A ball bearing of 70 × 90 × 10 mm lies in an aluminium plate, and this part keeps it from sliding out toward the motor. The plate ends in a flat boss from 90 to 115 mm diameter, with 12 mm of metal behind it for fixings. A shim on the bearing's outer ring stands 0.03 mm above the boss. Thrust on the part reaches 0.6 kN when the joint brakes. A 76 mm shaft turns through it at 3000 rpm. On that shaft a collar of 101 mm diameter, with a 1 mm chamfer, starts 4.5 mm from the boss face, and a magnet ring of 115 mm starts at 6 mm. It runs in a closed, dry motor, and 1200 are needed a year.

There are 4.5 mm between boss and collar, so the part is a flat ring of 1.5 mm sheet with M3 cap screws, whose heads are 3 mm high. Galvanised steel is laser cut and tumbled; a turned ring would do nothing more.

The bore is 85 mm. It covers the outer 2.5 mm of the bearing, clear of the turning inner ring, and leaves 4.5 mm round the shaft. The outside matches the boss at 115 mm. The thrust acts 7 mm inside the screw heads, so on their circle the ring bends at 600 × 7 / 120 mm³ = 35 MPa on average; the peaks at the heads are to be tested.

Six 3.4 mm holes lie on a 107 mm circle. That puts the inner edges of the heads at 101.5 mm, just outside the collar, and its chamfer opens the gap to 0.9 mm. Each screw carries 100 N of thrust, or about 340 N with the prying on the ring's outer edge. Tightening presses down the shim's last 0.03 mm, which nips the bearing.

The model, in FreeCAD:

```python
"""Large bearing retainer."""

import math
import FreeCAD as App
import Part
from FreeCAD import Vector

GEAR = dict(input_shoulder=(85, 1.5), retainer_d=115, retainer_t=1.5, retainer_pcd=107, retainer_m=3)

CLEAR = {3: 3.4, 4: 4.5, 5: 5.5, 6: 6.6, 8: 9, 10: 11, 14: 15.5}


def circle_of(pcd, count, start=0):
    """x, y of the holes of a bolt circle."""
    angles = [math.radians(start + 360 * k / count) for k in range(count)]
    return [(pcd / 2 * math.cos(a), pcd / 2 * math.sin(a)) for a in angles]


def rods(points, d, z0, z1):
    """A cylinder from z0 to z1 at each point: holes, where they are subtracted."""
    return [Part.makeCylinder(d / 2, abs(z1 - z0), Vector(x, y, min(z0, z1))) for x, y in points]


RETAINER_HOLES = circle_of(GEAR["retainer_pcd"], 6)

g = GEAR
retainer = Part.makeCylinder(g["retainer_d"] / 2, g["retainer_t"])
retainer = retainer.cut(Part.makeCylinder(g["input_shoulder"][0] / 2, g["retainer_t"]))
retainer = retainer.cut(rods(RETAINER_HOLES, CLEAR[g["retainer_m"]], 0, g["retainer_t"]))

result = retainer
Part.show(result)
```
